- Needed: twelve a year, for the second link of a walking robot's leg. The part is that link's outer side, and the knee motor passes through it.
- Datum: the lift axis; x along the link to the knee at x = 66.
- Lift axle: a 6 mm end face with an M2.5 thread, at x = 0.
- Motor case 28 x 18 mm, centred at x = 28.55.
- Flanged bearings: 9 mm outside at x = 49.5, 10 mm at x = 66.
- Two bridges to the opposite plate: M2.5 threads at (55.5, ±12.5), 2.5 mm dowels at (51.5, ±12.5).
- A sensor's fork needs a 2.5 mm pin at x = 77.25.
- A 4 mm rod on the shank, 25 mm from the knee axis, must land on the part's edge at 136 to 139 degrees of bend, either way, with up to 63 N.
- Two 1.3 mm leads are held at an edge near x = 24.
- Room for thickness: 3 mm. Dry lab.

The knee stop fixes the wide end. With a radius of 16 mm about the knee, the rod's centre, when it lands, lies 16 + 2 = 18 mm from a line through that axis parallel to the edge. With edges that taper by 3.5 degrees, the bend is then 90 + 3.5 + acos(18/25) = 137.4 degrees. Towards the lift axis the plate narrows to a 12 mm radius, enough for its single screw.

It is 2 mm 6061-T6, laser-cut, with seats and holes finished on the mill from the inner face in one set-up. The two bearing seats set the 16.5 mm gear centres. The dowel holes line the plate up with its partner, so the screws only clamp.

The window is 28.8 x 18.8 mm, which gives the motor 0.4 mm all round and leaves 2 mm of metal before the first bearing. Notches for a cable tie leave about 3 mm to each edge. Window, notches and outline are symmetrical, so one piece fits left and right legs.

The part in build123d (millimetres):

```python
"""Thigh window plate."""

import math
from collections import namedtuple
from build123d import *

SHEET = 2
LEAD_IN = 0.3
SLIP = 0.02
CLEAR = {2: 2.2, 2.5: 2.7, 3: 3.4, 4: 4.5}
DOWEL_D = 2.5
DOWEL_TIGHT, DOWEL_FREE = DOWEL_D - 0.01, DOWEL_D + SLIP  # reamed
HIP_X = 72
HIP_PITCH = 115
LOWER_Z, BODY_GAP = 63, 43  # the robot's body: its lower plate's top face; the room between its two plates
UPPER_Z = LOWER_Z + BODY_GAP
HIP_Z = LOWER_Z + BODY_GAP / 2
SPIGOT_HOLE = 4.6
BODY_POSTS = [(side * x, y) for x, y in ((70, 68), (57, 51), (70, -53), (70, -71)) for side in (-1, 1)]
DECK_POST_INSET = 22.5
LEAD_HOLES = {"front": (61, 75.5), "middle": (57, -31), "rear": (60.5, -84)}
GROMMET_HOLE = 12
CLIP_Y = -131
CLIP_ARM = 12
SERVO_L = 28
SERVO_W = 18
SERVO_NOSE = 9.5
SERVO_CORNER = 1
SERVO_MID = SERVO_NOSE - SERVO_L / 2
SERVO_BOSS_D = 8
SERVO_SCREWS = [(x, y) for x in (-15.5, -5.5) for y in (-6, 6)]
SERVO_PLAY, DRIVER_HOLE = 0.8, 4.5  # across a servo's window, which it enters head first, so that its lead never passes; the way to a swing servo's screws
POT_BORE = 8
POT_PIN_R = 11.25
Teeth = namedtuple("Teeth", "number module angle backlash", defaults=(0.5, 20, 0.03))
SERVO_TEETH, DISC_TEETH = (Teeth(number, 0.7, 25, 0.05) for number in (13, 34))  # the motor's pinion and the gear that it drives
INPUT_TEETH, WHEEL_TEETH = Teeth(20), Teeth(46)  # the input shaft drives the middle gear or the knee gear
MIDDLE_TEETH, LIFT_TEETH = Teeth(18), Teeth(48)
SWING_TEETH, SECTOR_TEETH = Teeth(17), Teeth(119)


def centres(pinion, wheel):
    return pinion.module * (pinion.number + wheel.number) / 2


DISC_CENTRES, WHEEL_CENTRES = centres(SERVO_TEETH, DISC_TEETH), centres(INPUT_TEETH, WHEEL_TEETH)
LIFT_CENTRES, SWING_CENTRES = centres(MIDDLE_TEETH, LIFT_TEETH), centres(SWING_TEETH, SECTOR_TEETH)
FRONT_SERVO_ANGLE = 40  # for motors in the robot's body
Bearing = namedtuple("Bearing", "name bore d flange_d flange_t inner_d outer_bore")
AXLE_BEARING, SHAFT_BEARING = Bearing("Bearing", 6, 10, 11.2, 0.5, 7.2, 8.6), Bearing("Shaft bearing", 4, 9, 10.3, 0.6, 5.4, 7.5)  # MF106, F684
AXLE_D = AXLE_BEARING.bore
SHOULDER_D = 7
AXLE_SEAT, SHAFT_SEAT = AXLE_BEARING.d - 0.01, SHAFT_BEARING.d - 0.01  # N7
HIP_L = 66
THIGH_L = 66
THIGH_ROOT_R = 12
THIGH_KNEE_R = 16
THIGH_TAPER = math.degrees(math.asin((THIGH_KNEE_R - THIGH_ROOT_R) / THIGH_L))
MIDDLE_X = HIP_L - LIFT_CENTRES
HIP_DISC_X = MIDDLE_X - WHEEL_CENTRES
HIP_SERVO_X = HIP_DISC_X - DISC_CENTRES
THIGH_DISC_X = THIGH_L - WHEEL_CENTRES
THIGH_SERVO_X = THIGH_DISC_X - DISC_CENTRES
SPACER_X = 38.5
SPACER_Y = 10.5
HIP_SPACERS = [(SPACER_X, y) for y in (-SPACER_Y, SPACER_Y)]
BRIDGES = [(53.5, y) for y in (-12.5, 12.5)]
BRIDGE_HOLE_X = 2  # a screw ahead of the bridge's middle and a dowel behind it
BRIDGE_SCREWS, BRIDGE_DOWELS = ([(x + way * BRIDGE_HOLE_X, y) for x, y in BRIDGES] for way in (1, -1))
THIGH_SCREWS = [*BRIDGE_SCREWS, (0, 0)]
YOKE_SCREWS, YOKE_DOWELS = ([(x, y) for y in (-12, 12)] for x in (0, -7.5))
SECTOR_SCREWS = [(-4, y) for y in (-8, 8)]
SHANK_PLATE_L = 55
HUB_SCREW_R = 6
BLOCK_L = 17
BLOCK_SCREWS = [(SHANK_PLATE_L - BLOCK_L / 2 + 5 * k, 3.5 * k) for k in (-1, 0, 1)]
ROW_Y = {"front": HIP_PITCH, "middle": 0, "rear": -HIP_PITCH}
LIFT_STOP_SCREW = (41.5, 0)
KNEE_STOP_X = 25
KNEE_STOP_HOLE = 3
BOARD_Y = 47
FRAME_POSTS = [(x, y) for x in (-35, 35) for y in (-25, 25)]
FAN_P = 40
FAN_SCREWS = [(x, y) for x in (-FAN_P / 2, FAN_P / 2) for y in (-FAN_P / 2, FAN_P / 2)]
BOX_Y = -71
BOX_SCREWS = [(x, y) for x in (-42, 42) for y in (-26, 26)]
FOOT_SCREWS = [(-12, -27.5), (12, -27.5)]
BODY_TIE_GAP = 17
BODY_TIE_BEARING = {"front": 45, "middle": 180, "rear": 180}
BAND_W = 1.8
BAND_T = 0.8
BAND_SPAN = 3.2
BAND_HOLE = 2.2
THIGH_TIE_X = 24
TIE_STRIP = 3


def sin(degrees):
    return math.sin(math.radians(degrees))


def cos(degrees):
    return math.cos(math.radians(degrees))


def polar(radius, angle):
    return radius * cos(angle), radius * sin(angle)


def thigh_edge(x):
    return (THIGH_ROOT_R + x * sin(THIGH_TAPER)) / cos(THIGH_TAPER)


def inboard(row, side):
    """The direction from a hip to its swing pinion."""
    return 90 + side * (90 + FRONT_SERVO_ANGLE * (row == "front"))


def hip_seat(row, side, angle=0):
    return Pos(side * HIP_X, ROW_Y[row], HIP_Z) * Rot(0, 0, angle)


def body_tie(row, side):
    """Under the upper plate, with its leads along y."""
    (x, y), bearing = LEAD_HOLES[row], 90 - side * (90 - BODY_TIE_BEARING[row])
    return Pos(side * x, y, UPPER_Z) * Rot(0, 0, bearing + 90) * Pos(0, -BODY_TIE_GAP)


def point(place, *xyz):
    return list((place * Pos(*xyz)).position)


HUB_SCREWS = [polar(HUB_SCREW_R, 60 + 120 * k) for k in range(3)]
HIPS = {(row, side): (side * HIP_X, y) for row, y in ROW_Y.items() for side in (-1, 1)}
SWING_SERVOS, POT_PINS = ({hip: point(hip_seat(*hip, inboard(*hip)), r, 0, 0)[:2] for hip in HIPS} for r in (SWING_CENTRES, POT_PIN_R))
DECK_POSTS = {(row, side): (x - side * DECK_POST_INSET, y) for (row, side), (x, y) in SWING_SERVOS.items()}
SWING_SCREWS = [(x + side * dx, y + dy) for (row, side), (x, y) in SWING_SERVOS.items() for dx, dy in SERVO_SCREWS]
GROMMETS = [(side * x, y) for x, y in LEAD_HOLES.values() for side in (-1, 1)]
TIE_HOLES = [point(body_tie(*hip), way * (BAND_SPAN + BAND_T) / 2, 0, 0)[:2] for hip in HIPS for way in (-1, 1)]
THIGH_TIE = (THIGH_TIE_X, thigh_edge(THIGH_TIE_X) - TIE_STRIP / 2)


def holes(places, d, dx=0, dy=0):
    return [(x + dx, y + dy, d) for x, y in places]


def circles(hole_list):
    with BuildSketch() as rounds:
        for x, y, d in hole_list:
            with Locations((x, y)):
                Circle(d / 2)
    return rounds.sketch


def servo_windows(*centres, tie=None):
    """With a notch in each long side for a cable tie, if there is one."""
    with BuildSketch() as windows:
        with Locations(*centres):
            RectangleRounded(SERVO_L + SERVO_PLAY, SERVO_W + SERVO_PLAY, SERVO_CORNER)
        if tie:
            with Locations((tie[0], 0)):
                RectangleRounded(BAND_W + 1, 2 * tie[1] - TIE_STRIP, 0.4)
    return windows.sketch


def tapered(r0, r1, length):
    """Two round ends joined by their tangents."""
    lean = 90 + math.degrees(math.asin((r1 - r0) / length))
    (x0, y0), (x1, y1) = polar(r0, lean), polar(r1, lean)
    with BuildSketch() as link:
        with BuildLine():
            ThreePointArc((x0, y0), (-r0, 0), (x0, -y0))
            ThreePointArc((length + x1, y1), (length + r1, 0), (length + x1, -y1))
            for way in (-1, 1):
                Line((x0, way * y0), (length + x1, way * y1))
        make_face()
    return link.sketch


def deck_holes(row):
    x, post_x = SWING_SERVOS[row, 1][0], DECK_POSTS[row, 1][0]
    screws = [(side * (x + dx), dy) for dx, dy in SERVO_SCREWS for side in (-1, 1)]
    return holes(screws, CLEAR[2]), holes([(-x, 0), (x, 0)], SERVO_BOSS_D) + holes([(-post_x, 0), (post_x, 0)], SPIGOT_HOLE)


SEAT_MIN = 6
HIP_SEATS = [(HIP_DISC_X, 0, SHAFT_SEAT), (MIDDLE_X, 0, SHAFT_SEAT), (HIP_L, 0, AXLE_SEAT), *holes(YOKE_DOWELS, DOWEL_FREE)]
THIGH_SEATS = [(THIGH_DISC_X, 0, SHAFT_SEAT), (THIGH_L, 0, AXLE_SEAT), *holes(BRIDGE_DOWELS, DOWEL_FREE)]
BODY_SEATS = holes(HIPS.values(), AXLE_SEAT) + holes(BODY_POSTS, SPIGOT_HOLE)
HOLES = {
    "upper plate": (holes(FRAME_POSTS, CLEAR[3], dy=BOARD_Y) + holes(BOX_SCREWS, CLEAR[3], dy=BOX_Y) + [(-CLIP_ARM, CLIP_Y, CLEAR[4])]
                    + holes(GROMMETS, GROMMET_HOLE) + holes(TIE_HOLES, BAND_HOLE), BODY_SEATS + holes(POT_PINS.values(), DOWEL_TIGHT)),
    "lower plate": (holes(SWING_SCREWS, DRIVER_HOLE), BODY_SEATS + holes(SWING_SERVOS.values(), SHAFT_SEAT) + holes(DECK_POSTS.values(), SPIGOT_HOLE)),
    "front deck": deck_holes("front"),
    "deck": deck_holes("middle"),
    "hip gear plate": (holes([*YOKE_SCREWS, *HIP_SPACERS, LIFT_STOP_SCREW], CLEAR[2.5]) + holes(SERVO_SCREWS, CLEAR[2], HIP_SERVO_X),
                       HIP_SEATS + [(HIP_SERVO_X, 0, SERVO_BOSS_D)]),
    "hip window plate": (holes(YOKE_SCREWS + HIP_SPACERS, CLEAR[2.5]), HIP_SEATS + [(HIP_L + POT_PIN_R, 0, DOWEL_TIGHT)]),
    "thigh gear plate": (holes(BRIDGE_SCREWS, CLEAR[2.5]) + holes(SERVO_SCREWS, CLEAR[2], THIGH_SERVO_X),
                         THIGH_SEATS + [(THIGH_SERVO_X, 0, SERVO_BOSS_D), (0, 0, SHOULDER_D + SLIP)]),
    "thigh window plate": (holes(THIGH_SCREWS, CLEAR[2.5]), THIGH_SEATS + [(THIGH_L + POT_PIN_R, 0, DOWEL_TIGHT)]),
    "shank plate": (holes(HUB_SCREWS, CLEAR[2]) + holes(BLOCK_SCREWS, CLEAR[2.5]), [(0, 0, AXLE_D + SLIP), (KNEE_STOP_X, 0, KNEE_STOP_HOLE)]),
    "swing sector": (holes(SECTOR_SCREWS, CLEAR[2.5]), [(0, 0, POT_BORE + SLIP)]),
    "window frame": (holes(FRAME_POSTS, CLEAR[3]) + holes(FAN_SCREWS, CLEAR[4]), []),
    "camera foot": (holes(FOOT_SCREWS, CLEAR[3]), []),
}


def hole_pattern(name):
    return circles(sum(HOLES[name], []))


def seat_edges(plate, name, z):
    """The mouths of a plate's reamed seats on the face at z, where they take a lead-in."""
    rounds = plate.edges().filter_by(GeomType.CIRCLE)
    return [edge for x, y, d in HOLES[name][1] if d >= SEAT_MIN for edge in rounds if edge.is_closed and (edge.arc_center - Vector(x, y, z)).length < 0.01]


with BuildPart() as plate:
    with BuildSketch():
        add(tapered(THIGH_ROOT_R, THIGH_KNEE_R, THIGH_L))
        add(servo_windows((THIGH_SERVO_X + SERVO_MID, 0), tie=THIGH_TIE), mode=Mode.SUBTRACT)
        add(hole_pattern("thigh window plate"), mode=Mode.SUBTRACT)
    extrude(amount=SHEET)
    chamfer(seat_edges(plate, "thigh window plate", SHEET), LEAD_IN)

result = plate.part
```
